Turning a knob must move a torch slide by 35 mm against 50 N, and the slide must stay where it is left. Design the screw; 800 a year. Distances run from the slide frame's far end towards the knob.

- Tail bush: 6.5 mm bore, from −1.5 to 7.5 mm.
- Brass nut: M8, 18 mm long, travelling between 8 and 61 mm.
- Head bush: 8 mm bore, from 79.2 to 85.4 mm.
- Knob: 8 mm bore from 86 to 126 mm, with an M4 set screw at 96 mm. An M6 nut and washer in its end, 8.6 mm high together, hold it on.

The screw goes in from the knob's end, through the nut. An E-clip at the tail must take the pull when the slide is wound into its stop. Welding dust, no regular oiling.

M8 has a pitch of 1.25 mm, so the full travel takes 28 turns. Its lead angle is about 3°, well below the friction angle of stainless on brass, so the slide stays put. Stainless 303 doesn't rust and threads cleanly.

The tail has to pass through the M8 nut, so it is 6.4 mm thick, which also runs in the 6.5 mm bush. A groove 5 mm in diameter just outside that bush takes the E-clip.

The thread ends at 75 mm, past the nut's last position. The plain 4 mm after it must pass the 8 mm head bush on its way in, and 8 mm thick it would have no clearance there. So the ground journal of 7.95 mm starts at 75 mm, right where the thread ends. It runs in the head bush and carries the knob. It stops at 123 mm, 3 mm inside the knob, so the M6 nut bears on the knob and not on the shoulder. The M6 end reaches 135 mm, just through its nut.

A flat 8 mm long, centred at 96 mm, gives the set screw a seat, so the knob can't slip.

The model, in CadQuery:

```python
"""Lead screw."""

import cadquery as cq

FRAME_L = 84
TRAY_WALL = 5
TRAY_START = 8
TRAY_END = FRAME_L - TRAY_WALL
SCREW_D = 8
SCREW_JOURNAL = 7.95
TAIL_BORE = 6.5
KNOB_L = 30
KNOB_NECK_L = 22
KNOB_CUP = 12
KNOB_Y = 86
KNOB_SCREW = 10
KNOB_FLOOR = KNOB_Y + KNOB_NECK_L + KNOB_L - KNOB_CUP
SCREW_FLAT, CLIP_GROOVE = 3.2, (5, -2.3, -1.55)  # groove for a DIN 6799 clip: diameter, from, to

start, end, edge = -4.5, KNOB_FLOOR + 9, 0.4
tail_r, screw_r, journal_r, end_r = (TAIL_BORE - 0.1) / 2, SCREW_D / 2, SCREW_JOURNAL / 2, 3
tail_end, journal_end = TRAY_START + 0.2, KNOB_FLOOR - 3

# The journal starts at the thread's end, so that all behind the thread passes the head bush
screw = (
    cq.Workplane("XZ")
    .polyline([
        (0, start),
        (tail_r - edge, start),
        (tail_r, start + edge),
        (tail_r, tail_end),
        (screw_r - edge, tail_end),
        (screw_r, tail_end + edge),
        (screw_r, TRAY_END - 4),
        (journal_r, TRAY_END - 4),
        (journal_r, journal_end - edge),
        (journal_r - edge, journal_end),
        (end_r, journal_end),
        (end_r, end - edge),
        (end_r - edge, end),
        (0, end),
    ])
    .close()
    .revolve(360, (0, 0), (0, 1))
)

groove = (
    cq.Workplane("XY", origin=(0, 0, CLIP_GROOVE[1]))
    .circle(SCREW_D)
    .circle(CLIP_GROOVE[0] / 2)
    .extrude(CLIP_GROOVE[2] - CLIP_GROOVE[1])
)

flat = (
    cq.Workplane("XY", origin=(SCREW_FLAT, 0, KNOB_Y + KNOB_SCREW))
    .box(SCREW_D - SCREW_FLAT, 2 * SCREW_D, 8, centered=(False, True, True))
)

result = screw.cut(groove).cut(flat)
```
